An orange piece has to cover the front of a white toy fin, where a screw from outside fastens it to its stub. The screw's head stays in view. Seen from the fin's screw, x rearward and y up, the orange piece lies on a flat recess that spans x −5.4 to 30 and y −19.5 to 21.6, open at the front edge. The recess floor is 1.4 mm thick, with a 2.45 mm locating hole at (19, 1). The same screw holds cover and fin: a 2.3 x 8 mm tapping screw with a head 4.4 across and 1.9 high, which must reach at least 5 mm into the stub directly behind that floor. The head mustn't stand proud, since children grip the fin. Volume is 200,000 a year.

Sinking the head sets the thickness at the root. A 1.3 mm floor and a 1.9 mm head make 3.2 mm, so the cover is 4 mm high there and thins toward its rear. Floor and recess together take 2.7 mm of the screw, which leaves 5.3 mm in the stub.

A solid 4 mm cushion would mark and cool slowly. The cover is therefore hollow from behind, with a skin of about 1.2 mm. The block round the screw stays full, where the clamping force passes.

A peg 2.2 mm across and 1.4 mm long enters the locating hole and stops the cover from turning about its single screw. It stands on a post 3.2 mm across inside the hollow. A solid post would be nearly three times as thick as the skin and would leave a sink mark on the visible side. Post and peg are therefore a cross of two 0.7 mm ribs, which is just under 60 % of the skin.

The piece is moulded in orange ABS, so it needs no paint. The visible side carries shallow rays that fan out rearward, and everything draws straight along the screw.

The model, in CadQuery:

```python
"""Left fin cover."""

import math
import cadquery as cq

CLEAR_D = 2.6
HEAD_ROOM_D = 4.8
SCREW_FLOOR = 1.3
TONGUE = 1.4  # thickness of the recess floor in the white fin, and length of the peg
FIN_LEAD = [(12, -17.5), (2.5, -11.5), (-3.6, -5.2), (-5.4, 1), (-3.2, 7.7), (5, 15.5), (14.8, 20.8)]
FIN_COVER = FIN_LEAD + [(20.4, 21.6), (24.3, 16.7), (25.7, 8.8), (29.2, 3.7), (30.1, -0.6), (27.1, -5.2), (25.7, -10.8), (24.7, -16.5), (20.5, -19.4)]
FIN_PEG = (19, 1)
PEG_RIB = 0.7  # thickness of the crossed ribs that form the peg and its post; solid ones would sink the skin


def lathe(profile, at=(0, 0, 0)):
    """A round solid from points (radius, height)."""
    return cq.Workplane("XZ", origin=at).polyline(profile).close().revolve(360, (0, 0), (0, 1))


def counterbore(at, depth=18):
    """A screw's hole through a floor, and room for its head."""
    shank, head = CLEAR_D / 2, HEAD_ROOM_D / 2
    return lathe([(0, -1), (shank, -1), (shank, SCREW_FLOOR), (head, SCREW_FLOOR), (head + depth / 90, depth), (0, depth)], at)


def ease(t):
    t = min(max(t, 0), 1)
    return t * t * (3 - 2 * t)


def ring_loft(rings):
    wires = []
    for ring in rings:
        points = [cq.Vector(*p) for p in ring]
        edge = cq.Edge.makeSpline(points, periodic=True, parameters=list(range(len(points) + 1)))
        wires.append(cq.Wire.assembleEdges([edge]))
    return cq.Workplane(obj=cq.Solid.makeLoft(wires))


def pillow(edge, centre, height, border, inset=0.0, count=72):
    """A fin's cushion on z = 0: height(u, v) high inside the edge, rounded off over the border. With inset: the room in it."""
    rim = cq.Edge.makeSpline([cq.Vector(*p) for p in edge], periodic=True)
    middle, spokes = cq.Vector(*centre), []
    for k in range(count):
        reach, along = rim.positionAt(k / count) - middle, rim.tangentAt(k / count)
        square = max(abs(reach.normalized().cross(along).z), 0.5)
        spokes.append((reach.normalized(), reach.Length - inset / square, min(max(border - inset / 2, 0.8) / square, 0.45 * reach.Length)))
    base, rings = -0.4 * bool(inset), []
    levels = [(1, math.cos(k * math.pi / 18) * (1 - k / 150), math.sin(k * math.pi / 18)) for k in range(10)] + [(1 - k / 12.4, 0, 1) for k in range(1, 13)]
    for inner, outer, rise in levels:
        places = [middle + way * ((reach - edge_w) * inner + edge_w * outer) for way, reach, edge_w in spokes]
        rings.append([(p.x, p.y, base + rise * (height(p.x, p.y) - inset - base)) for p in places])
    cu, cv = centre
    du, dv = height(cu + 0.5, cv) - height(cu - 0.5, cv), height(cu, cv + 0.5) - height(cu, cv - 0.5)
    rings[-1] = [(u, v, height(cu, cv) + du * (u - cu) + dv * (v - cv) - inset) for u, v, _ in rings[-1]]
    return ring_loft(rings)


def flutes(u, v, origin, pitch, start, full):
    """0 on the crests of a fan's rays and 1 in the furrows, which fade toward the fan's origin."""
    angle = math.degrees(math.atan2(v - origin[1], u - origin[0]))
    return ease((math.dist((u, v), origin) - start) / (full - start)) * math.sin(math.pi * angle / pitch) ** 2


def fin_height(u, v):
    return 4.0 - 1.0 * ease((math.hypot(u - 4, v) - 4) / 24) - 0.6 * flutes(u, v, (-9, 1), 17, 14, 32)


def fin_cover(inset=0.0):
    return pillow(FIN_COVER, (9, 1), fin_height, 2.6, inset, 100)


def crossed(peg):
    """What two crossed ribs keep of a round peg or post at FIN_PEG."""
    plane = cq.Workplane("XY", origin=(*FIN_PEG, -2))
    ribs = plane.rect(PEG_RIB, 4).extrude(8).union(plane.rect(4, PEG_RIB).extrude(8))
    return peg.intersect(ribs)


def make_left_fin_cover():
    """x runs from the screw to the fin's end, y up, z outward."""
    root = (
        cq.Workplane("XY", origin=(-9, 0, -1))
        .box(12.6, 8, 6, centered=(False, True, False))
        .edges("|Z and >X")
        .fillet(3)
    )
    post = crossed(cq.Workplane("XY", origin=(*FIN_PEG, -1)).circle(1.6).extrude(6))
    peg = crossed(lathe([(0, 0.5), (1.1, 0.5), (1.1, 0.3 - TONGUE), (0.8, -TONGUE), (0, -TONGUE)], (*FIN_PEG, 0)))
    room = fin_cover(1.2).cut(root).cut(post)
    return fin_cover().cut(room).cut(counterbore((0, 0, 0), 6)).union(peg)


result = make_left_fin_cover()
```
